The shaft of a 5000 rpm servo motor carries rotor, brake hub and encoder; 12,000 are made a year. All positions are from the mounting face, rearward. Its drive end stands 40 mm out: 19 k6 up to the flange's pilot, whose front is at -2.8 mm, with a 6 x 6 x 25 mm key and an M6 thread. A 20 mm bearing sits at 7.3 to 21.3 mm and is held both ways; a 17 mm bearing sits at 176 to 188 mm, with a 1 mm retaining ring behind it. The rotor core has a 28 mm bore and a driving tab 5.7 mm wide and 1.2 mm high; with its end rings it fills 31 to 117.5 mm. The tab also sets one magnet pole in line with the drive key. A brake hub of 22 mm bore, with a 6 x 6 x 14 mm key, lies at 126 to 142 mm. The encoder needs a 1:10 taper, 12 mm across at 191 mm, and an M4 thread. A belt pulls 500 N at the middle of the drive end, and peak torque is 19.8 Nm.

Core, hub, rear bearing and encoder go on from the rear, so the diameters step down that way: 28 mm under the core, 22 under the hub, 17 at the rear bearing, then the taper. A 32 mm collar in front is the stop for the core and its end rings.

C45 bar is turned from both ends, slotted, then ground between its centre holes, so that all seats run true to each other. An undercut of 18.5 mm lets the wheel run out at the drive end's shoulder.

The front bearing is trapped between a 26 mm shoulder and a ring groove of 19 mm. There the belt gives 500 N x 27.3 mm, or 20 MPa in bending, and peak torque adds 15 MPa in shear; both are low for C45, even at a sharp groove. The core's slot is only 1.4 mm deep and runs out at the rear, so the tab can slide in.

The model, in CadQuery:

```python
"""Shaft."""

import math
import cadquery as cq

PITCH = {3: 0.5, 4: 0.7, 6: 1.0}
PILOT_H = 2.8
FRONT_BEARING = (20, 28.6, 29.2, 47, 14)  # 6204
REAR_BEARING = (17, 24.4, 24.9, 40, 12)  # 6203
FRONT_BEARING_AT, REAR_BEARING_AT = 7.3, 176
FRONT_SHOULDER_AT, REAR_RING_AT = FRONT_BEARING_AT + FRONT_BEARING[4], REAR_BEARING_AT + REAR_BEARING[4]
SHAFT_RING_D = 19
SHAFT_GROOVE_W = 1.3
REAR_RING_D = 16.2
REAR_GROOVE_W = 1.1
STACK_AT = 36
CORE_SHEETS = 153
CORE_SHEET_T = 0.5
CORE_L = CORE_SHEETS * CORE_SHEET_T
CORE_END_AT = STACK_AT + CORE_L
CORE_BORE = 28
CORE_FIT = 0.04
CORE_KEYWAY = 1.4
BALANCE_T = 5
HUB_AT = 126
HUB_L = 16
HUB_BORE = 22
HUB_FIT = 0.03
HUB_KEY_L = 14
TAPER_D, TAPER_AT, TAPER = 12, 191, 1 / 10
SHAFT_D, SHAFT_OUT, SHAFT_END_AT, K_FIT = 19, 40, 202, 0.01
KEY_W = 6
KEY_L = 25
KEY_DEEP = 3.5
KEY_AT = -23
KEYWAY_W = KEY_W - 0.03  # P9
END_TAPS = {"front": (6, 16, 21), "rear": (4, 10, 14)}  # thread, its depth, drilled depth
COLLAR_AT = STACK_AT - BALANCE_T
SHAFT_STEPS = [  # diameter, from, to
    (SHAFT_D + K_FIT, -SHAFT_OUT, -PILOT_H),
    (FRONT_BEARING[0] + K_FIT, -PILOT_H, FRONT_SHOULDER_AT),
    (26, FRONT_SHOULDER_AT, COLLAR_AT - 3),
    (32, COLLAR_AT - 3, COLLAR_AT),
    (CORE_BORE + CORE_FIT, COLLAR_AT, CORE_END_AT + BALANCE_T + 1),
    (25, CORE_END_AT + BALANCE_T + 1, HUB_AT),
    (HUB_BORE + HUB_FIT, HUB_AT, HUB_AT + HUB_L + 1),
    (21, HUB_AT + HUB_L + 1, REAR_BEARING_AT),
    (REAR_BEARING[0] + K_FIT, REAR_BEARING_AT, REAR_RING_AT + 2.5),
]
SHAFT_GROOVES = [  # the seat's diameter, the groove's, from, width
    (FRONT_BEARING[0], SHAFT_RING_D, FRONT_BEARING_AT - SHAFT_GROOVE_W, SHAFT_GROOVE_W),
    (REAR_BEARING[0], REAR_RING_D, REAR_RING_AT, REAR_GROOVE_W),
]
KEYWAYS = [  # diameter, middle, length, depth
    (SHAFT_D, KEY_AT, KEY_L, KEY_DEEP),
    (CORE_BORE, STACK_AT + CORE_L / 2 + 3, CORE_L + 14, CORE_KEYWAY),  # open to the rear
    (HUB_BORE, HUB_AT + HUB_L / 2, HUB_KEY_L, KEY_DEEP),
]
SHAFT_CHAMFER, CENTRE_LAND = 0.4, 0.8
UNDERCUT_AT, UNDERCUT_FLAT, UNDERCUT_R, UNDERCUT_D = -4, 1, 1, 18.5  # run-out for the grinding wheel at the shoulder


def turned(*points):
    """A body of revolution about Z, from its half section (r, z)."""
    return cq.Workplane("XZ").polyline(points).close().revolve(360, (0, 0, 0), (0, 1, 0))


def ring(bore, outside, start, end):
    """A plain ring."""
    a, b = bore / 2, outside / 2
    return turned((a, start), (b, start), (b, end), (a, end))


def blind_hole(diameter, depth, drill, drilled):
    """A tapped or reamed hole from z = 0 toward +z, with the drill's point."""
    return turned((0, 0), (diameter / 2, 0), (diameter / 2, depth), (drill / 2, depth), (drill / 2, drilled), (0, drilled + 0.3 * drill))


def tapped(size, depth, drilled):
    return blind_hole(size, depth, size - PITCH[size], drilled)


def shaft_profile():
    """The shaft's outline as (r, z), from the drive end; every step has a lead-in."""
    points = []
    diameters = [0] + [d for d, _, _ in SHAFT_STEPS] + [TAPER_D]
    for before, (d, start, end), after in zip(diameters, SHAFT_STEPS, diameters[2:]):
        r, edge = d / 2, SHAFT_CHAMFER if before else 2 * SHAFT_CHAMFER
        points += [(r - edge, start), (r, start + edge)] if d > before else [(r, start)]
        points += [(r, end - edge), (r - edge, end)] if d > after else [(r, end)]
    tip = (TAPER_D - TAPER * (SHAFT_END_AT - SHAFT_CHAMFER - TAPER_AT)) / 2
    return points + [(TAPER_D / 2, SHAFT_STEPS[-1][2]), (TAPER_D / 2, TAPER_AT), (tip, SHAFT_END_AT - SHAFT_CHAMFER), (tip - SHAFT_CHAMFER, SHAFT_END_AT)]


shaft = turned((0, -SHAFT_OUT), *shaft_profile(), (0, SHAFT_END_AT))
for d, bottom, start, width in SHAFT_GROOVES:
    shaft = shaft.cut(ring(bottom, d + 1, start, start + width))

undercut = (
    cq.Workplane("XZ")
    .center(UNDERCUT_D / 2 + UNDERCUT_R, UNDERCUT_AT)
    .slot2D(UNDERCUT_FLAT + 2 * UNDERCUT_R, 2 * UNDERCUT_R, 90)
    .revolve(360, (-UNDERCUT_D / 2 - UNDERCUT_R, 0, 0), (-UNDERCUT_D / 2 - UNDERCUT_R, 1, 0))
)
shaft = shaft.cut(undercut)

for d, middle, length, depth in KEYWAYS:
    floor = cq.Plane(origin=(0, d / 2 - depth, middle), xDir=(0, 0, 1), normal=(0, 1, 0))
    shaft = shaft.cut(cq.Workplane(floor).slot2D(length, KEYWAY_W).extrude(KEY_W))

# tapped centre holes with a cone of 60 degrees
for (size, depth, drilled), z, way in ((END_TAPS["front"], -SHAFT_OUT, 1), (END_TAPS["rear"], SHAFT_END_AT, -1)):
    mouth = size / 2 + CENTRE_LAND
    shaft = shaft.cut(turned((0, z), (mouth, z), (0, z + way * mouth * math.sqrt(3))))
    hole = tapped(size, depth, drilled)
    if way < 0:
        hole = hole.rotate((0, 0, 0), (0, 1, 0), 180)
    shaft = shaft.cut(hole.translate((0, 0, z)))

result = shaft
```
